A robot's swivel reducer is hollow, so its motor drives it from the side. This gear sits on the reducer's input. Heights are from the input's end face.

1. Input: 170 mm outside, 130 mm bore, with eight M8 threads on a 150 mm circle, the first at 22.5°.
2. Pinion: 40 teeth of module 2.5, 20° pressure angle, at 180 mm centre distance, with teeth from −4.5 to 27.5 mm. It pushes with up to 1,600 N, in both directions.
3. A fixed tube, 120 mm across, passes through the middle.
4. The housing leaves a room 270 mm across, with its ceiling at 32 mm.
5. The ratio is 2.6 to 1, with 0.05 modules of backlash in the mesh.
6. It runs in grease at about 1,200 rpm.
7. 400 are needed each year.

A ratio of 2.6 gives 104 teeth and an outside diameter of 265 mm, which leaves 2.5 mm to the housing all round. The face is 30 mm wide, from −2 to 28 mm, and shares 29.5 mm with the pinion.

The steel is 42CrMo4, hardened and tempered before it is cut. The gear starts as a ring of hollow bar, since the middle is open anyway. The 170 mm pilot is ground and the teeth are hobbed from it, so that they run true to the input. The pilot is 2 mm deep.

Inside, a web 16 mm thick rests on the input's end. On a full-thickness gear the M8 heads would stand at 36 mm and strike the ceiling. Above the web the gear is therefore opened to 192 mm, and the heads end at 24 mm. The web's 130 mm bore matches the input's and clears the tube by 5 mm. The screws see 1,600 × 130 / 75 = 2.8 kN between them, which friction carries easily.

The part in build123d (millimetres):

```python
"""J1 centre gear."""

import math
from typing import NamedTuple
from build123d import *

Y = Vector(0, 1, 0)
Z = Vector(0, 0, 1)
PITCH = {3: 0.5, 4: 0.7, 5: 0.8, 6: 1, 8: 1.25, 10: 1.5, 12: 1.75, 16: 2}
CLEARANCE = {3: 3.4, 4: 4.5, 5: 5.5, 6: 6.6, 8: 9, 10: 11, 12: 13.5, 16: 17.5}
SPOT_FACE = {3: 8, 4: 8, 5: 10, 6: 12, 8: 15, 10: 18, 12: 20, 16: 28}
EDGE_BREAK = 0.5


def facing(at, z, x=None):
    return Plane(at, x_dir=x, z_dir=z).location


def point(place, *at):
    return (place * Pos(*at)).position


def heading(place, *way):
    return point(place, *way) - place.position


def polar(radius, angle, z=0):
    return Vector(radius * math.cos(math.radians(angle)), radius * math.sin(math.radians(angle)), z)


def ring(radius, count, z=0, start=0, spread=(0,)):
    """Points on a circle: count groups, each with a point at every angle of spread."""
    return [polar(radius, start + 360 * k / count + a, z) for k in range(count) for a in spread]


def outline(corners):
    """A polygon through (x, y), or (x, y, radius) where the corner is round."""
    with BuildSketch() as sketch:
        Polygon(*(c[:2] for c in corners), align=None)
        for x, y, radius in (c for c in corners if len(c) > 2 and c[2]):
            fillet(sketch.vertices().sort_by_distance((x, y, 0))[0], radius)
    return sketch.sketch


def revolved(profile, place=Location(), arc=360, mode=Mode.ADD):
    """A profile of (radius, z) turned about the z axis of place."""
    return revolve(place * Plane.XZ.location * outline(profile), Axis.Z.located(place), arc, mode=mode)


class Holes(NamedTuple):
    """Drilled holes; axis points out of the metal."""
    points: list
    axis: Vector
    d: float
    depth: float
    tap: int = 0
    tap_depth: float = 0
    reamed: bool = False

    def on(self, place):
        return self._replace(points=[point(place, p) for p in self.points], axis=heading(place, self.axis))

    def tools(self):
        r = self.d / 2
        mouth = [(self.tap / 2, 0), (self.tap / 2, -self.tap_depth), (r, -self.tap_depth)] if self.tap else [(r, 0)]
        tool = revolved([(0, 0), *mouth, (r, -self.depth), (0, -self.depth - 0.3 * self.d)], mode=Mode.PRIVATE)
        return [facing(p, self.axis) * tool for p in self.points]


class Seats(NamedTuple):
    """Round faces, bores and spot faces: all is cut away from the floor at each point up along axis."""
    points: list
    axis: Vector
    d: float
    height: float
    lead_in: float = 0  # a pilot bore's depth; its mouth is chamfered
    rim: float = 0  # a faced boss's radius; its outer edge is chamfered
    on = Holes.on

    def tools(self):
        r, mouth, c = self.d / 2, self.lead_in, EDGE_BREAK
        wall = [(r, mouth - c), (r + c, mouth), (r + c, self.height)] if mouth else [(r, self.height)]
        edge = [(self.rim - c, 0), (self.rim + c, -2 * c), (self.rim + 3 * c, 0)] if self.rim else []
        tool = revolved([(0, 0), *edge, (r, 0), *wall, (0, self.height)], mode=Mode.PRIVATE)
        return [facing(p, self.axis) * tool for p in self.points]


def machine(*cuts):
    add([tool for cut in cuts for tool in cut.tools()], mode=Mode.SUBTRACT)


class Screws(NamedTuple):
    """A set of cap screws: points on the joint face, axis toward the heads, grip the thickness under them."""
    points: list
    axis: Vector
    d: int
    grip: float
    length: int
    on = Holes.on

    def at(self, height):
        return [Vector(p) + self.axis * height for p in self.points]

    def tapped(self, further=0):
        deep = math.ceil(self.length - self.grip + 2 * PITCH[self.d]) + further
        return Holes(self.at(0), self.axis, round(self.d - PITCH[self.d], 1), deep + math.ceil(2 * PITCH[self.d]), self.d, deep)

    def cleared(self, grip=None):
        return Seats(self.at(0), self.axis, CLEARANCE[self.d], grip or self.grip)

    def spot_faced(self, height):
        return Seats(self.at(self.grip), self.axis, SPOT_FACE[self.d], height)

    def threads(self):
        deep = self.tapped().tap_depth
        return [{"male": False, "d": self.d, "pitch": PITCH[self.d], "from": a, "to": b} for a, b in zip(self.at(0), self.at(-deep))]


class Motor(NamedTuple):
    """An AC servo motor. Its flange face is z = 0 and its shaft points to +z."""
    square: int
    flange: int
    pilot: float
    circle: int
    screw: tuple  # size and length
    ends: tuple  # of stator, brake and encoder, behind the flange face
    cap: int
    shaft: int
    shaft_length: int
    key: tuple  # DIN 6885: width, height, depth in the shaft, length
    end_screw: int
    power: tuple  # each socket's mouth, and the way it faces
    encoder: tuple
    kilograms: float
    label: str

    def screws(self):
        return Screws(ring(self.circle / 2, 4, start=45), -Z, self.screw[0], self.flange, self.screw[1])

    def shaft_screw(self, grip=3.5):
        return Screws([Vector(0, 0, self.shaft_length)], Z, self.end_screw, grip, 20 if self.end_screw > 6 else 16)


LARGE = Motor(180, 18, 114.3, 200, (12, 40), (135, 176, 226), 92, 35, 79, (10, 8, 5, 56), 8, ((113, -26, -154), -Y), ((0, -60, -209), -Y), 24,
              "AC servo motor 5.5 kW 400 V, 35 N m, 3600 rpm at most, with 24 V brake 50 N m, absolute encoder and shaft seal")


class Reducer(NamedTuple):
    """A cycloidal reducer. Its output face is z = 0 and its body lies toward -z."""
    d: int
    body: int
    carrier: int
    length: int
    case: tuple  # depths of the case's nose, the two faces of its flange, and its tail
    sun: int
    bore: int
    crank_radius: int
    posts: tuple  # inner and outer radius of the carrier's three posts, and half their angle
    ratio: float
    face_ring: float  # radius of the O-ring in the output face, between the grease and any hole that leads outside
    grams: tuple  # case, output seal, main bearing, carrier, disc, crankshaft, input, two O-rings
    label: str
    rollers: tuple = ()  # bore, outside and width of its main bearings, where these are tapered rollers and not balls


J1 = Reducer(440, 380, 340, 135, (10, 34, 95, 125), 170, 130, 126, (112, 146, 23), 61, 140.5, (23000, 120, 1800, 33000, 7200, 1400, 8000, 7, 5),
             "hollow cycloidal reducer 61:1, 4400 N m, with main bearings")


class Stage(NamedTuple):
    """A spur stage from a motor to the centre gear of a hollow reducer."""
    module: float
    pinion: int
    wheel: int
    width: int
    web: int
    stand_off: int  # of the input's end from the reducer's output face
    screw: tuple
    motor: Motor
    reducer: Reducer

    def distance(self):
        return self.module * (self.pinion + self.wheel) / 2

    def screws(self):
        return Screws(ring((self.reducer.sun + self.reducer.bore) / 4, 8, start=22.5), Z, self.screw[0], self.web, self.screw[1])


J1_STAGE = Stage(2.5, 40, 104, 30, 16, 27, (8, 30), LARGE, J1)
WHEEL_PILOT = 2
BACKLASH = 0.025  # of the module, on each gear


def steps(outside, inside=(), edge=0.5):
    """The section of a turned piece from its steps (diameter, from, to), with every outer corner chamfered."""
    bore = inside or [(0, outside[0][1], outside[-1][2])]
    corners = [Vector(d / 2, z) for d, *ends in outside for z in ends] + [Vector(d / 2, z) for d, *ends in bore for z in ends][::-1]
    profile = []
    for before, at, after in zip(corners[-1:] + corners, corners, corners[1:] + corners[:1]):
        proud = at.X > 0 and (at - before).cross(after - at).Z > 0 and min((at - before).length, (after - at).length) > 2 * edge
        profile += [at + (p - at).normalized() * edge for p in (before, after)] if proud else [at]
    return [(p.X, p.Y) for p in profile]


def tooth_gaps(module, teeth):
    """The gaps of a 20 degree involute gear that has a tooth on +x."""
    pitch = module * teeth / 2
    base, root, tip = pitch * math.cos(math.radians(20)), pitch - 1.25 * module, pitch + 1.2 * module

    def flank(r, way):
        roll = math.acos(min(base / r, 1))
        half = (math.pi / 2 + BACKLASH) / teeth + math.tan(roll) - roll - math.tan(math.radians(20)) + math.radians(20)
        return polar(r, way * math.degrees(half))

    with BuildSketch() as gap:
        with BuildLine():
            for way in (-1, 1):
                ThreePointArc(flank(max(base, root), way), flank(pitch, way), flank(tip, way))
                if base > root:
                    Line(flank(root, way), flank(base, way))
            for r in (root, tip):
                Line(flank(r, -1), flank(r, 1))
        make_face()
    return [Rot(0, 0, 360 * (k + 0.5) / teeth) * gap.face() for k in range(teeth)]


def wheel_blank(stage, stock=0):
    sun, top = stage.reducer.sun, stage.width - WHEEL_PILOT
    return steps([(stage.module * (stage.wheel + 2), -WHEEL_PILOT, top)],
                 [(sun - stock, -WHEEL_PILOT, 0), (stage.reducer.bore, 0, stage.web), (sun + 22, stage.web, top)], 0.4)


stage = J1_STAGE

with BuildPart() as part:
    revolved(wheel_blank(stage))
    machine(stage.screws().cleared())
    extrude([Pos(0, 0, -5) * gap for gap in tooth_gaps(stage.module, stage.wheel)], 50, dir=Z, mode=Mode.SUBTRACT)

result = part.part
```
